This piece carries the pencil point along the underside of a circle-drawing ruler. Heights are from the paper, and the datum axis is the pencil's.

It runs in a track 16 mm wide and 1.7 mm deep, open to the paper, under a slot 9.9 mm wide whose rails end at 3.5 mm. On the scale side the track's closed ends lie 6 and 150.5 mm from the ruler's pivot, on the other side 4 and 148.5 mm. The slot itself runs only from 6 to 146 mm, and past it the track is just a groove 4 mm wide along each side, with solid ruler between. The axis must travel from 14 to 140.5 mm.

An ABS pointer comes down from above and must stay fixed and square to the track for good. It has a 6 mm square spigot with 1.3 mm corners, tapered to 5.2 mm at its end at 1.5 mm, a 2.6 mm bore, and a round shoulder at 3.2 mm. It pulls up with 60 N and twists with 0.15 N m, the harder way anticlockwise from above. Both loads come from a thumb nut on the pointer's threaded stem, 7.75 mm inside its thread, which clamps down on the rails and must not land on this piece. Pencils have a 20 degree cone and a tip 0.4 to 0.9 mm across. Make 200,000 a year.

ABS, because it has to weld to the ABS pointer, moulded in a straight-pull tool.

The flange is 15.8 mm wide, for 0.2 mm of play in the track, and 1.5 mm thick, so it clears the paper by 0.2 mm. A skid 18 mm long runs along each side. The skids are shifted 1 mm in opposite directions, which suits the track's ends and puts the corners that bear under an anticlockwise twist about 18.4 mm apart: 150 / 18.4 = 8 N on each wall. It also fits either way round.

A 9 mm neck passes through the slot with room to spare and ends at 3.2 mm, where the pointer's shoulder seats. The socket is 5.6 mm square, so 0.2 mm a side melts in an ultrasonic weld. Its floor at 1.1 mm leaves room for the melt, and a 3.9 mm dam keeps that out of the pencil's way.

A 90 degree cone leads the point into a 1.1 mm hole, just wide enough for the worn tip.

CAD program (CadQuery, mm):

```python
"""Slider. It fits either way round. The origin is on the paper, under the pencil hole."""

import cadquery as cq

DRAFT = 1  # seats, pin holes and walls under 3 high may go without
GUIDE_PLAY = 0.2  # in pivot and track, which place the pencil
ROOT_R, LEAD_IN = 0.3, 0.3  # inside corners, and chamfers of pins and sockets
RULER_T = 3.5
TRACK_W = 16
REBATE_H = 1.7
SEAM_Z = 1.5
SPIGOT_W, SPIGOT_R = 6, 1.3  # square, so it keys the pointer to the scale; its corners pass through the nut
WELD_LAP = 0.2  # interference a side, which melts all round the spigot
SOCKET_Z = 1.1  # the room under the spigot traps the melt
DAM_D, DAM_Z = 3.9, SEAM_Z - 0.1  # keeps the melt out of the pencil hole
FLANGE_L, FLANGE_W, FLANGE_Z, SLIDER_R = 10.5, TRACK_W - GUIDE_PLAY, 0.2, 0.8
SKID_L, SKID_W, SKID_R = 18, 2.4, 1.5  # long enough not to twist between the springy rails
SKID_X, SKID_Y = 1, (FLANGE_W - SKID_W) / 2  # shifted toward the ends that bear when the nut is forced open
NECK_W, NECK_Z = 9, RULER_T - 0.3  # the stem seats on it; lower than the rails, so the nut bears on them
PENCIL_D, PENCIL_Z = 1.1, 0.5  # a sharpened point is 0.6 across at this height, a worn one 1.08


def within(width, z0, z1):
    """Selects what is centred in a square about the axis, between two heights."""
    return cq.selectors.BoxSelector((-width / 2, -width / 2, z0), (width / 2, width / 2, z1))


# Flange, drawn out into a skid under each rail
skid_roots = within(2 * SKID_Y, -1, 1)
flange = (
    cq.Sketch()
    .rect(FLANGE_L, FLANGE_W)
    .push([(SKID_X, SKID_Y), (-SKID_X, -SKID_Y)])
    .rect(SKID_L, SKID_W)
    .reset()
    .clean()
    .vertices(cq.selectors.InverseSelector(skid_roots))
    .fillet(SLIDER_R)
    .reset()
    .vertices(skid_roots)
    .fillet(SKID_R)
    .reset()
)
slider = (
    cq.Workplane("XY", origin=(0, 0, FLANGE_Z))
    .placeSketch(flange)
    .extrude(REBATE_H - FLANGE_Z, taper=DRAFT)
    .faces(">Z")
    .edges()
    .chamfer(LEAD_IN)
)

# Neck between the rails
neck = (
    cq.Workplane("XY", origin=(0, 0, REBATE_H))
    .placeSketch(cq.Sketch().rect(NECK_W, NECK_W).vertices().fillet(SLIDER_R).reset())
    .extrude(NECK_Z - REBATE_H, taper=DRAFT)
)
slider = slider.union(neck)

# Socket for the pointer
socket_w = SPIGOT_W - 2 * WELD_LAP
socket = (
    cq.Workplane("XY", origin=(0, 0, SOCKET_Z))
    .box(socket_w, socket_w, NECK_Z - SOCKET_Z, centered=(True, True, False))
    .edges("|Z")
    .fillet(SPIGOT_R - WELD_LAP)
)
slider = (
    slider.cut(socket)
    .edges(within(NECK_W + 0.2, SOCKET_Z - 0.1, REBATE_H + 0.1))
    .fillet(ROOT_R)
    .edges(within(SPIGOT_W, NECK_Z - 0.1, NECK_Z + 0.1))
    .chamfer(LEAD_IN)
)

# Dam, and the pencil hole with its cone of 90 degrees
dam = cq.Workplane("XY", origin=(0, 0, SOCKET_Z)).circle(DAM_D / 2).extrude(DAM_Z - SOCKET_Z)
result = (
    slider.union(dam)
    .copyWorkplane(cq.Workplane("XY", origin=(0, 0, DAM_Z)))
    .pushPoints([(0, 0)])
    .cskHole(PENCIL_D, PENCIL_D + 2 * (DAM_Z - PENCIL_Z), 90)
)
```
